A vacuum gripper has 60 suction cells, and each has a loose steel ball that shuts it when no carton covers it. Something thin must keep the balls in without blocking the air.

From the gripper's middle, the cells form a grid of 10 x 6 at 37 mm pitch. Above each, in the flat underside of the suction plate, is a pocket 3.8 mm in diameter and 2.6 mm deep with a 2.5 mm ball. Below lies a foam pad with a 26 mm hole at each cell. The heads of the plate's screws begin at x = ±191 and y = ±116, so stay inside them.

A resting ball must leave its cell open; a strong draught then lifts it. Vacuum is 0.6 bar. The foam wears and is pulled off now and then. 300 a year.

A round hole would be closed by the very ball that rests on it. A slot isn't: at 1.2 mm width it holds the 2.5 mm ball, which sinks in by only 0.15 mm, and air passes at both ends.

Within the 3.8 mm pocket, about 1.3 mm of slot stays free on each side of the ball. The slots are 8 mm long, so the film may lie 1.5 mm off lengthwise without changing that opening. They end well inside the 26 mm foam holes.

The sheet is PET, 0.5 mm thick, 378 x 228 mm, which keeps 2 mm from the screw heads. It is glued to the plate and gives the foam a smooth face. Only the small spans over the pockets carry a ball.

Sixty slots and the outline are laser cut in one setting, which needs no die at 300 a year.

The part in CadQuery (millimetres):

```python
"""Valve film. Keeps the balls in. Each lies on a slot that it cannot close"""

import cadquery as cq

GRIP_L = 400
GRIP_W = 250
GRIP_R = 6
FILM_T = 0.5
FOAM_INSET = 11
CELLS = (10, 6)
CELL_PITCH = 37
VALVE_SLOT = (8, 1.2)


def suction_cells():
    return [((i - (CELLS[0] - 1) / 2) * CELL_PITCH, (k - (CELLS[1] - 1) / 2) * CELL_PITCH) for i in range(CELLS[0]) for k in range(CELLS[1])]


def foam_outline():
    """Inside the plate's screws."""
    return cq.Sketch().rect(GRIP_L - 2 * FOAM_INSET, GRIP_W - 2 * FOAM_INSET).vertices().fillet(GRIP_R)


film = (
    cq.Workplane("XY")
    .placeSketch(foam_outline())
    .extrude(FILM_T)
    .faces(">Z")
    .workplane(origin=(0, 0, FILM_T))
    .pushPoints(suction_cells())
    .slot2D(*VALVE_SLOT)
    .cutThruAll()
)

result = film
```
